White road wheel for a two-wheeled toy robot. Datum: the axle, with z = 0 at the tyre's inboard face and z outward.

The rubber tyre is 10 mm wide and 72.4 mm inside, and wants 0.8 mm of stretch on the radius. Its inner groove, 4 mm wide and 0.8 deep at z 5, is crossed by six keys 4 mm wide, at 30 degrees and every 60 after. The drive shaft is 8.8 mm across with flats 7.4 apart, square to the 0 degree line. It fills z 3 to 8.2 and takes a 2.6 mm screw in its end.

Trim sits on the outer face, z 10: 2.5 mm pegs at radius 15 and 28, at 0, 120 and 240 degrees, and one 1.6 mm peg at radius 7.4, 0 degrees. Inboard, the body fills radius 33 up to z 2.5. The toy standard puts 67 N sideways on the rim. 200,000 a year.

The tyre's stretch sets the rim at 74 mm. A ridge 0.8 mm high, with six gaps, fills the tyre's groove and keys it against slip. ABS, injection moulded, gives the white colour and takes all the holes and the socket in one shot.

The body reaches into the wheel, so the disc lies at the outer face and the hub starts at z 3. Sideways, 67 N at 36 mm puts 2.4 N m into the hub. The disc is therefore 1.8 mm thick outside radius 26 and grows to 3.6 mm at the hub; at 1.8 throughout, the stress there would be four times as high.

The hub is 12.6 mm across, which leaves 1.9 mm round the shaft. Its flatted socket has a lead-in and ends in a 1.8 mm floor, which the screw clamps to the shaft. The peg holes go right through, with 0.05 mm all round for cement.

The part in build123d (millimetres):

```python
"""Wheel."""

from build123d import *

GLUE = 0.05  # bond line
LEAD_IN = 0.3  # chamfer at the mouth of a bore or seat, and at a shaft's end
SCREW_CLEAR = 2.9
PEG_D = 2.5  # pegs of the trim pieces
TYRE_W = 10
RIM_D = 74
RIM_WALL = 1.6
RIDGE_H = 0.8
RIDGE_W = 4
DISC_T = 1.8
TYRE_KEYS = 6
TYRE_KEY_W = 4
HUB_D, HUB_START, DISC_ROOT_T, DISC_CONE = 12.6, 3, 3.6, 26  # the wheel's socket; the disc thickens toward it from this radius
SPOKE_PEGS = (15, 28)
CAP_PEG_R = 7.4
CAP_PEG_D = 1.6
JOURNALS, SHAFT_FLATS = ((23.4, 9.4), (36.5, 9)), 7.4  # the drive shaft's two plain bearings: distance from the robot's middle, and diameter
TUBE_D = 13.2


def shaft_end(by=0.0):
    """The output shaft's section where it has two flats."""
    with BuildSketch() as section:
        Circle(JOURNALS[1][1] / 2 - 0.1 + by)
        Rectangle(SHAFT_FLATS + 2 * by, TUBE_D, mode=Mode.INTERSECT)
    return section.sketch


def ridge(seat, by):
    """The ridge round a seat of this radius, with the gaps that key the tyre; by: the room at its sides."""
    mid, foot, top = TYRE_W / 2, seat - 0.2, seat + RIDGE_H
    with BuildPart() as ring:
        with BuildSketch(Plane.XZ):
            low, high = mid - RIDGE_W / 2 - by, mid + RIDGE_W / 2 + by
            Polygon((foot - 0.8, low), (foot, low), (top, low + 1), (top, high - 1), (foot, high), (foot - 0.8, high), align=None)
        revolve(axis=Axis.Z)
        with PolarLocations(seat, TYRE_KEYS, 180 / TYRE_KEYS):
            Box(4, TYRE_KEY_W - by, 2 * TYRE_W, mode=Mode.SUBTRACT)
    return ring.solids()


r, back = RIM_D / 2, TYRE_W - DISC_T
with BuildPart() as wheel:
    with BuildSketch(Plane.XZ):  # disc, rim and hub
        Polygon((0, TYRE_W), (0, HUB_START), (HUB_D / 2 - 0.1, HUB_START), (HUB_D / 2, TYRE_W - DISC_ROOT_T - 0.6), (HUB_D / 2 + 0.7, TYRE_W - DISC_ROOT_T),
                (DISC_CONE, back), (r - RIM_WALL - 0.2, back), (r - RIM_WALL, 0), (r - 0.1, 0), (r, TYRE_W / 2), (r - 0.1, TYRE_W), align=None)
    revolve(axis=Axis.Z)
    add(ridge(r, 0))
    extrude(Plane.XY.offset(back) * shaft_end(0.01), amount=HUB_START - back, taper=-0.5, mode=Mode.SUBTRACT)
    chamfer(wheel.faces().filter_by(Plane.XY).filter_by_position(Axis.Z, HUB_START - 0.01, HUB_START + 0.01).face().inner_wires().edges(), LEAD_IN)
    with BuildSketch(Plane.XY.offset(TYRE_W)):
        Circle(SCREW_CLEAR / 2)
        for radius in SPOKE_PEGS:
            with PolarLocations(radius, 3):
                Circle(PEG_D / 2 + GLUE)
        with Locations((CAP_PEG_R, 0)):
            Circle(CAP_PEG_D / 2 + GLUE)
    extrude(amount=-TYRE_W, mode=Mode.SUBTRACT)

result = wheel.part
```
